At each shoulder of a walking toy, a gear on the end of the drive shaft turns the first of several gears in the arm. That neighbour has 26 standard teeth, module 0.5 at 20 degrees, is 1.8 mm wide, and lies 11.0 mm away.

The shaft's end is a hexagon, 1.7 mm across flats and 4.4 mm long, with a point that tapers from 2.0 to 1.1 mm over its last 0.6 mm. The gear's inner face must come to rest exactly where the hexagon begins, 0.2 mm from the body, however hard a child pushes. That gap is the shaft's end float.

Nothing may reach further than 5.2 mm from the axis, or more than 7.5 mm outward from the gear's inner face. Worst load: 8.3 N at the teeth. Yearly need: 200,000.

A distance of 11.0 mm to 26 teeth leaves 18 teeth here, 10 mm across the tips. The face matches the neighbour's 1.8 mm. I mould it in acetal for low friction. With all 8.3 N on one tooth tip, the root sees 8.3 x 1.13 / (1.8 x 0.74² / 6) = 57 MPa, close to acetal's limit but below it.

The hub does the positioning. It is 4.4 mm across and 5.3 mm high, and its hexagonal hole ends after 4.4 mm in a floor coned like the shaft's point. The gear stops there, whatever the push, and that fixes the float.

The hexagon has 0.05 mm of play, and its corners carry the torque. Crush ribs on three of its flats are 0.1 mm tight and keep the gear on. A small hole runs on through the floor.

CAD program (FreeCAD, mm):

```python
"""Shoulder gear."""

import math
import FreeCAD as App
import Part
from FreeCAD import Vector


def polar(length, angle):
    return Vector(length * math.cos(math.radians(angle)), length * math.sin(math.radians(angle)), 0)


DRAFT = 1.0
LEAD_IN = 0.3
CRUSH = 0.05
CRUSH_ANGLE = 60
CRUSH_RAMP = 0.7
PIN_D = 2.0
GATE_WELL_D, GATE_WELL_DEPTH, SHOULDER_GATE_RADIUS = 1.8, 0.4, 2.7  # a gear's gate is sunk in a well, outside its thrust faces
MODULE, PRESSURE_ANGLE, THINNING = 0.5, 20, 0.06
SHOULDER_FORM = (18, 0, 1, 1.25)
ARM_FACE = 1.8
HUB_D = 4.4
HUB_HEIGHT = 4.4
HUB_FLOOR = 0.9
SHAFT_AF = 1.7
HEX_PLAY = 0.05
SHAFT_POINT_D, SHAFT_POINT_LENGTH = 1.1, 0.6  # the cone at each end, which a shoulder gear seats on


def slope(angle):
    return math.tan(math.radians(angle))


def turned(start, end):
    """A cone about Z between two (radius, z) points."""
    (r1, z1), (r2, z2) = start, end
    return Part.makeCone(r1, r2, abs(z2 - z1), Vector(0, 0, z1), Vector(0, 0, math.copysign(1, z2 - z1)))


def post(d, tip, root):
    """A round boss, d across at its tip, with draft."""
    return turned((d / 2, tip), (d / 2 + abs(root - tip) * slope(DRAFT), root))


def prism(points, direction):
    """A closed outline through the points, extruded."""
    return Part.Face(Part.makePolygon(points + points[:1])).extrude(direction)


def ribbed(hole, crests, depth):
    """A hole with V-shaped crush ribs along it, each with a ramp at the mouth. A crest is a place whose X points into the wall."""
    foot = 0.6
    half = foot * slope(CRUSH_ANGLE / 2)
    rib = prism([Vector(0, 0, 0), Vector(foot, -half, 0), Vector(foot, half, 0)], Vector(0, 0, depth))
    ramp = prism(
        [
            Vector(-1, -1, -1),
            Vector((CRUSH_RAMP + 1) * slope(30), -1, -1),
            Vector(-1, -1, CRUSH_RAMP + 1 / slope(30)),
        ],
        Vector(0, 2, 0),
    )
    rib = rib.cut(ramp)
    return hole.cut([rib.transformed(crest.toMatrix()) for crest in crests])


def three_crests(across, first):
    angles = [first + 120 * k for k in range(3)]
    return [App.Placement(polar(across / 2 - CRUSH, a), App.Rotation(Vector(0, 0, 1), a)) for a in angles]


def gate_well(radius):
    """The well in a gear's back that the gate's stub stands in."""
    well = turned((GATE_WELL_D / 2, 0), (GATE_WELL_D / 2 - 0.2, GATE_WELL_DEPTH))
    return well.translated(Vector(radius, 0, 0))


def hexagon(across, depth):
    """A hexagonal seat with a lead-in: its corners carry the torque, and ribs on three flats hold it on."""
    corner = (across + HEX_PLAY) / 2 / math.cos(math.radians(30))
    hole = prism([polar(corner, 60 * k) for k in range(6)], Vector(0, 0, depth))
    lead_in = turned((across / 2 + LEAD_IN + 0.1, 0), (across / 2 - 0.1, LEAD_IN + 0.2))
    return ribbed(hole.fuse(lead_in).removeSplitter(), three_crests(across, 90), depth)


def toothed(form):
    """An involute outline with a tooth on +X."""
    teeth, shift, addendum, dedendum = form
    pitch, pressure = MODULE * teeth / 2, math.radians(PRESSURE_ANGLE)
    base, tip, root = pitch * math.cos(pressure), pitch + MODULE * (shift + addendum), pitch + MODULE * (shift - dedendum)
    start = max(base, root)
    middle = (start + tip) / 2

    def flank(radius, side, tooth):
        roll = math.acos(min(base / radius, 1))
        half = (math.pi / 2 + 2 * shift * math.tan(pressure) - THINNING / MODULE) / teeth + math.tan(pressure) - pressure - math.tan(roll) + roll
        return polar(radius, 360 * tooth / teeth + side * math.degrees(half))

    edges = []
    for k in range(teeth):
        if root < start:
            edges.append(Part.makeLine(flank(root, -1, k), flank(start, -1, k)))
        edges.append(Part.Arc(flank(start, -1, k), flank(middle, -1, k), flank(tip, -1, k)).toShape())
        edges.append(Part.makeLine(flank(tip, -1, k), flank(tip, 1, k)))
        edges.append(Part.Arc(flank(tip, 1, k), flank(middle, 1, k), flank(start, 1, k)).toShape())
        if root < start:
            edges.append(Part.makeLine(flank(start, 1, k), flank(root, 1, k)))
        edges.append(Part.makeLine(flank(root, 1, k), flank(root, -1, (k + 1) % teeth)))
    return Part.Face(Part.Wire(edges))


def spur_gear(form, face, holes, hub, hub_d=HUB_D):
    gear = toothed(form).extrude(Vector(0, 0, face))
    gear = gear.fuse(post(hub_d, hub, face)).removeSplitter()
    return gear.cut(holes).removeSplitter()


# Its hub has a floor, coned like the shaft's point: both gears are pushed on until they seat there, which sets the end float
taper = (PIN_D - SHAFT_POINT_D) / 2 / SHAFT_POINT_LENGTH
bore = hexagon(SHAFT_AF, HUB_HEIGHT).common(
    turned((SHAFT_POINT_D / 2 + HUB_HEIGHT * taper, 0), (SHAFT_POINT_D / 2, HUB_HEIGHT))
)
holes = [bore, post(SHAFT_POINT_D, HUB_HEIGHT, HUB_HEIGHT + HUB_FLOOR), gate_well(SHOULDER_GATE_RADIUS)]

result = spur_gear(SHOULDER_FORM, ARM_FACE, holes, HUB_HEIGHT + HUB_FLOOR)
Part.show(result)
```
